A servo's output must carry a wheel or horn at one end and turn an angle sensor at the other. Heights are along its axis.
- Stall torque 1.18 N·m; about 60 rpm unloaded at 7.4 V; 10 N sideways at height 16, or 51 N if the wheel jams at its tread.
- Driven by 9 teeth (module 0.65, 22.5°, shift +0.15) at 11.05 mm centres, height −3.6 to 1.65; reduction 2.78:1, 145 N.
- Two more gears turn on that pinion's axis and pass close to the shaft: one 14.5 mm across from 1.65 to 5.15, its tips 3.79 mm from the shaft's axis, and one 15.8 mm across from −6.85 to −5.85, its tips 3.13 mm from it.
- Ball bearings: 6 × 10 × 3 from 5.5 to 8.5, 5 × 8 × 2 from −9.2 to −7.2. A shim of about 0.2 mm under the upper one sets the end play.
- Horn end: 25-tooth servo spline, 5.9 mm over tips, 5.3 mm at the roots, up to 12.9; 2.6 × 8 thread-cutting screw, its head at 14.
- Sensor: 4 mm D-shaped hole, flat 1.5 mm from the axis, from −12.4 to −10.4, above a closed board at −12.5; it must slide on and have no slack.
- 20,000 a year.

Gear, shaft, spline and sensor drive are moulded as one piece, so no joint has to carry the torque or add slack before the sensor. PPS-GF40 bears the last mesh's root stress, about 150 MPa at stall. At the spline's root, stall shear is 42 MPa.

The gear has 25 teeth on a 5.5 mm face, dished 1.5 mm from both sides to a 2.5 mm web. Shoulders of 7 and 5.8 mm bear on the inner rings only, the upper one through the shim, and the journals are 0.02 mm under the bearings' bores.

The tail is 3.9 mm across with a flat, and slides into the sensor. Two light ribs opposite the flat stand 0.03 mm tight and press it home.

The screw's pilot is 2.3 mm and parallel, 7.6 mm deep, because a tapered one could split the stiff resin. Below it a 2 mm core continues to −7.5 and evens out the wall. The solid tail's end takes the sprue, so the melt rises as a ring and leaves no weld line. The sprue is cut off flush, as the board is only 0.5 mm below.

CAD program (CadQuery, mm):

```python
"""Output gear."""

import math
import cadquery as cq

FRONT_Z = 7
ROOF = 1.5
DRAFT = 0.6
LEAD_IN = 0.3
PLAY = 0.1
HUB_FILLET_R = 0.8
SLIP = 0.02
CRUSH, CRUSH_RIB_D = 0.03, 0.4  # the ribs on the output shaft's tail
DECK_Z = -7.1
MODULE, PRESSURE_ANGLE = 0.65, 22.5
WHEEL_TEETH, WHEEL_SHIFT, WHEEL_ADDENDUM = 25, -0.15, 0.8
DEDENDUM = 1.2
BACKLASH = 0.05
OUTPUT_Z, OUTPUT_FACE, OUTPUT_DISH_D, OUTPUT_DISH = -4.2, 5.5, 11, 1.5
NECK_D, WAIST_D, SHAFT_TOP_Z = 7, 5.8, 12.9  # the shoulders have the bearings' abutment diameters
END_PLAY, SHIM_T = 0.05, 0.2  # the shim is picked to leave this end play, half of what the sensor's rotor can float
TAIL_D, TAIL_FLAT, TAIL_Z, CORE_D, CORE_Z = 3.9, 1.48, -12, 2, -7.5
SPLINE_TEETH = 25
SPLINE_D = 5.9
SPLINE_ROOT_D = 5.3
WHEEL_SCREW_PILOT_D, WHEEL_SCREW_PILOT_L = 2.3, 7.6  # 0.88 d of the 2.6 x 8 horn screw, which cuts its thread in the stiff resin
TOP_BEARING = (6, 10, 3)
LOW_BEARING = (5, 8, 2)  # MR85
TOP_BEARING_Z, LOW_BEARING_Z = FRONT_Z - ROOF, DECK_Z - PLAY - LOW_BEARING[2]
SEAT_BOSS_Z = TOP_BEARING_Z + TOP_BEARING[2]
SENSOR_BORE = 4


def peg(d, z0, z1, draft=DRAFT, lead_in=0.0, tip=0.0):
    """A round post or cored hole, d across at z0 and narrowing toward z1; lead_in flares the start, tip chamfers the end."""
    way = math.copysign(1, z1 - z0)
    r0, r1 = d / 2, d / 2 - abs(z1 - z0) * math.tan(math.radians(draft))
    start = [(r0 + lead_in, z0), (r0, z0 + way * lead_in)] if lead_in else [(r0, z0)]
    end = [(r1, z1 - way * tip), (r1 - tip, z1)] if tip else [(r1, z1)]
    return section([(0, z0), *start, *end, (0, z1)]).revolve(360, (0, 0, 0), (0, 1, 0))


def section(points):
    """A closed outline in the XZ plane through (radius, z) points."""
    return cq.Workplane("XZ").polyline(points).close()


def polar(r, angle):
    return r * math.cos(angle), r * math.sin(angle)


def wheel_plan(z):
    """The plan of a spur gear with a tooth on +X. Each root is one arc, tangent to both flanks."""
    pressure, step = math.radians(PRESSURE_ANGLE), 2 * math.pi / WHEEL_TEETH
    pitch = MODULE * WHEEL_TEETH / 2
    tip_diameter = MODULE * (WHEEL_TEETH + 2 * (WHEEL_ADDENDUM + WHEEL_SHIFT))
    base, root = pitch * math.cos(pressure), pitch - MODULE * (DEDENDUM - WHEEL_SHIFT)
    at_base = (math.pi / 2 + 2 * WHEEL_SHIFT * math.tan(pressure) - BACKLASH) / WHEEL_TEETH + math.tan(pressure) - pressure

    def root_radius(roll):
        """The bottom of the arc that meets the flanks at this roll angle."""
        turn = step / 2 - at_base + roll
        return base * (1 / math.cos(turn) - math.tan(turn) + roll)

    foot, tip = 0.0, math.tan(math.acos(2 * base / tip_diameter))
    while root_radius(foot) < root:
        foot += 0.001
    points = 5  # two arcs to a flank
    rolls = [foot + (tip - foot) * n / (points - 1) for n in range(points)]
    flank = [(base * math.hypot(1, roll), at_base - roll + math.atan(roll)) for roll in rolls]
    foot_r, foot_half = flank[0]
    plan = cq.Workplane("XY", origin=(0, 0, z)).moveTo(*polar(foot_r, -foot_half))
    for k in range(WHEEL_TEETH):
        rise = [polar(r, k * step - half) for r, half in flank]
        fall = [polar(r, k * step + half) for r, half in reversed(flank)]
        for n in range(1, points, 2):
            plan = plan.threePointArc(rise[n], rise[n + 1])
        plan = plan.lineTo(*fall[0])
        for n in range(1, points, 2):
            plan = plan.threePointArc(fall[n], fall[n + 1])
        plan = plan.threePointArc(polar(root_radius(foot), (k + 0.5) * step), polar(foot_r, (k + 1) * step - foot_half))
    return plan.close()


def spline_plan(z):
    step = 2 * math.pi / SPLINE_TEETH
    tooth = [(SPLINE_ROOT_D, -0.36), (SPLINE_D, -0.14), (SPLINE_D, 0.14), (SPLINE_ROOT_D, 0.36)]
    points = [polar(d / 2, (k + share) * step) for k in range(SPLINE_TEETH) for d, share in tooth]
    return cq.Workplane("XY", origin=(0, 0, z)).polyline(points).close()


top, web_top, web_bottom = OUTPUT_Z + OUTPUT_FACE, OUTPUT_Z + OUTPUT_FACE - OUTPUT_DISH, OUTPUT_Z + OUTPUT_DISH
top_shoulder, low_shoulder = TOP_BEARING_Z - SHIM_T, LOW_BEARING_Z + LOW_BEARING[2] + END_PLAY
spline_z, tail_top = SEAT_BOSS_Z + LEAD_IN, LOW_BEARING_Z - LEAD_IN

spline = (
    spline_plan(spline_z)
    .extrude(SHAFT_TOP_Z - spline_z)
    .intersect(peg(SPLINE_D + 2 * PLAY, spline_z, SHAFT_TOP_Z, draft=0, tip=LEAD_IN))
)

flat = section(
    [(TAIL_FLAT, tail_top), (TAIL_FLAT, TAIL_Z + LEAD_IN), (TAIL_FLAT - LEAD_IN, TAIL_Z), (TAIL_D, TAIL_Z), (TAIL_D, tail_top)]
).extrude(TAIL_D, both=True)
tail = peg(TAIL_D, tail_top, TAIL_Z, draft=0, tip=LEAD_IN).cut(flat)
# Two light ribs behind the flat push it against the sensor's: the reading has no slack, and the tail can still slide.
rib = peg(CRUSH_RIB_D, tail_top, TAIL_Z + 1.5 * LEAD_IN, draft=0, tip=0.4 * CRUSH_RIB_D)
for side in (-1, 1):
    x, y = polar((SENSOR_BORE - CRUSH_RIB_D) / 2 + CRUSH, math.pi + side * math.pi / 4)
    tail = tail.union(rib.translate((x, y, 0)))

gear = (
    wheel_plan(OUTPUT_Z)
    .extrude(OUTPUT_FACE)
    .cut(peg(OUTPUT_DISH_D, top, web_top, tip=LEAD_IN))
    .cut(peg(OUTPUT_DISH_D, OUTPUT_Z, web_bottom, tip=LEAD_IN))
    # Upward: shoulder, journal and spline.
    .union(peg(NECK_D, top_shoulder, web_top, -DRAFT))
    .union(peg(TOP_BEARING[0] - SLIP, top_shoulder, spline_z, draft=0))
    .union(spline)
    # Downward: shoulder, journal, and the flatted tail that turns the sensor.
    .union(peg(WAIST_D, low_shoulder, web_bottom, -DRAFT))
    .edges("%CIRCLE")
    .filter(lambda e: e.radius() < NECK_D * 0.6 and any(abs(e.Center().z - z) < 1e-4 for z in (web_top, web_bottom)))
    .fillet(HUB_FILLET_R)
    .union(peg(LOW_BEARING[0] - SLIP, low_shoulder, tail_top, draft=0, tip=LEAD_IN))
    .union(tail)
)

# One blind core: the wheel screw's pilot, then a taper that evens the wall.
pilot_z = SHAFT_TOP_Z - WHEEL_SCREW_PILOT_L
gear = gear.cut(peg(WHEEL_SCREW_PILOT_D, SHAFT_TOP_Z, pilot_z, draft=0, lead_in=LEAD_IN))
gear = gear.cut(peg(CORE_D, pilot_z, CORE_Z, tip=LEAD_IN))

result = gear
```
